An auxiliary contact block has a cam spindle across its top. This side piece carries one end of the spindle and two miniature switches that a cam on the spindle presses.

Datum: the spindle's axis, 45 mm above the flat surface on which the block and this piece stand.

- Spindle bush: a 9.5 mm journal that turns through 80°.
- Block: flat side face; two M4 through screws 38.5 mm below the axis, 9.5 mm to each side, clamp the piece to it.
- Switches, one on each side: M3 screws at 17 mm out and 20 mm up, and at 27.3 mm out and 2.2 mm down. They arrive from outside through the switches, and nobody can hold a nut behind.
- Load on the bush: about 50 N when the spindle's link stops; 2 N from each switch.
- 3,000 a year, indoors.

All the interfaces lie in one plane, so a flat plate does the job. It is 64 mm wide and 70 mm high, which leaves about 5 mm from the outermost switch screws to the edges.

The load is light: 50 N on a 9.5 mm journal in 1.5 mm sheet is 3.5 MPa. That gauge also gives an M3 thread three turns, enough for screws that only hold small switches, so the four switch holes are tapped and need no nuts.

The bush hole is 9.7 mm, for 0.2 mm of running play. The two clamp holes are 4.5 mm. The straight lower edge stands on the mounting surface and sets the axis height.

DC01 sheet is laser cut, drilled and tapped, then zinc plated. Corners have a 1.5 mm radius for handling.

The part in build123d (millimetres):

```python
"""Switch cheek. It stands on z = 0; the spindle's axis is at y = 0, z = 45."""

from build123d import *

SHEET = 1.5
PLAY = 0.2
CLEAR = {3: 3.4, 4: 4.5, 5: 5.5, 6: 6.6, 8: 8.4}
BASE_TOP = 57
AUX = (-185, 102)
AUX_TIES = [(-9.5, 6.5), (9.5, 6.5)]
SWITCH_CHEEK = (64, 70)
SPINDLE_BUSH = (9.5, 3.5, 14, 2.5)  # journal and its length, flange and its thickness
SWITCH_HOLES = [(17, 20), (27.3, -2.2)]  # 22.2 x 10.3
CUT = Mode.SUBTRACT


def side(x):
    """Sketch in (y, z); it extrudes toward +x."""
    return Plane.YZ.offset(x)


def both_sides(half):
    """An outline from its half on the positive side."""
    return [*half, *((-p[0], *p[1:]) for p in reversed(half) if p[0])]


def profile(points, radius=0, mode=Mode.ADD):
    """Sketch a polygon with round corners; a point's third number is its own radius."""
    with BuildSketch(mode=Mode.PRIVATE) as sketch:
        Polygon(*(p[:2] for p in points), align=None)
        for point in points:
            if corner := point[2] if len(point) > 2 else radius:
                fillet(sketch.vertices().sort_by_distance((*point[:2], 0))[0], corner)
    add(sketch.sketch, mode=mode)


def circles(points, diameter, mode=Mode.ADD):
    with Locations(*points):
        Circle(diameter / 2, mode=mode)


length, height = SWITCH_CHEEK
axis = AUX[1] - BASE_TOP
with BuildPart() as cheek:
    with BuildSketch(side(0)):
        profile(both_sides([(length / 2, 0), (length / 2, height)]), SHEET)
        circles([(0, axis)], SPINDLE_BUSH[0] + PLAY, CUT)
        circles(AUX_TIES, CLEAR[4], CUT)
        circles([(way * y, axis + z) for y, z in SWITCH_HOLES for way in (-1, 1)], 3, CUT)
    extrude(amount=SHEET)

result = cheek.part
```
